This short line takes liquid refrigerant from a receiver to a filter-drier inside a benchtop cabinet.

Taking the mouth of the receiver's outlet socket as datum:
1. The drier's inlet mouth is 38 mm to the right, 46 mm forward and 39 mm higher.
2. Both sockets look up, are 10 mm deep and take 6.35 mm tube for brazing.
3. A pressure switch, 24 mm across, stands 18 mm to the left and 20 mm forward, and reaches 60 mm up. Keep at least 5 mm from it.
4. The cabinet's cover is 109 mm above.
5. Pressure is up to 25 bar.
6. The drier weighs 0.16 kg and hangs only on its lines.
7. The line must drop in from above once receiver and drier are in place.

Yearly quantity: 200.

Two sockets that both look up ask for a hoop: up from the receiver, across, and down into the drier. Soft copper tube, 6.35 × 0.8 mm, suits the sockets and the torch, and 25 bar stresses it to only 10 MPa.

The top of the hoop is 69 mm above the datum, which is 30 mm above the drier's mouth. With a 15 mm bend radius, that leaves 15 mm of straight tube above the drier's socket, so the bend stays out of the joint. The crossing runs directly between the two axes, 59 mm long, with 29 mm straight between the bends. It passes the pressure switch with 11 mm to spare.

If this line alone held the drier, 1.6 N at 59 mm would stress it to about 5 MPa. Two equal bends in one plane keep the bending simple.

The part in CadQuery (millimetres):

```python
"""Drier line.

The origin is the tube's end in the receiver's socket, 10 mm below the brief's datum; x points right, y back and z up.
"""

import math

import cadquery as cq

THICK = 2
FOOT_H = 25
DECK = FOOT_H + THICK
POT_D = 220
POT_T = 1.5
LIQUID = (6.35, 0.8, 15)
PLAY, SOCKET = 0.1, 10
COIL_D = 9.5
COIL_R = POT_D / 2 + POT_T + PLAY + COIL_D / 2
RECEIVER_AT, RECEIVER, RECEIVER_PORTS = (-172, 108), (70, 170), 18
RECEIVER_TOP = DECK + RECEIVER[1] + 14
DRIER_AT, DRIER = (-COIL_R, 62, 145), (40, 105)


def hoop(a, b, z):
    """A run from socket a to socket b by way of height z."""
    return [a, (*a[:2], z), (*b[:2], z), b]


DRIER_RUN = hoop(
    (RECEIVER_AT[0] + RECEIVER_PORTS, RECEIVER_AT[1], RECEIVER_TOP - SOCKET),
    (*DRIER_AT[:2], DRIER_AT[2] + DRIER[1] - SOCKET),
    280,
)


def tube(run, d, wall, radius):
    """A bent hoop of tube, with its origin at the first point of its run."""
    a, top, _, b = run
    dx, dy = b[0] - a[0], b[1] - a[1]
    span = math.hypot(dx, dy)
    rise = top[2] - a[2]
    upright = cq.Plane(origin=(0, 0, 0), xDir=(dx, dy, 0), normal=(dy, -dx, 0))
    path = (
        cq.Workplane(upright)
        .moveTo(0, 0)
        .lineTo(0, rise - radius)
        .tangentArcPoint((radius, rise), relative=False)
        .lineTo(span - radius, rise)
        .tangentArcPoint((span, rise - radius), relative=False)
        .lineTo(span, b[2] - a[2])
    )
    return cq.Workplane("XY").circle(d / 2).circle(d / 2 - wall).sweep(path)


result = tube(DRIER_RUN, *LIQUID)
```
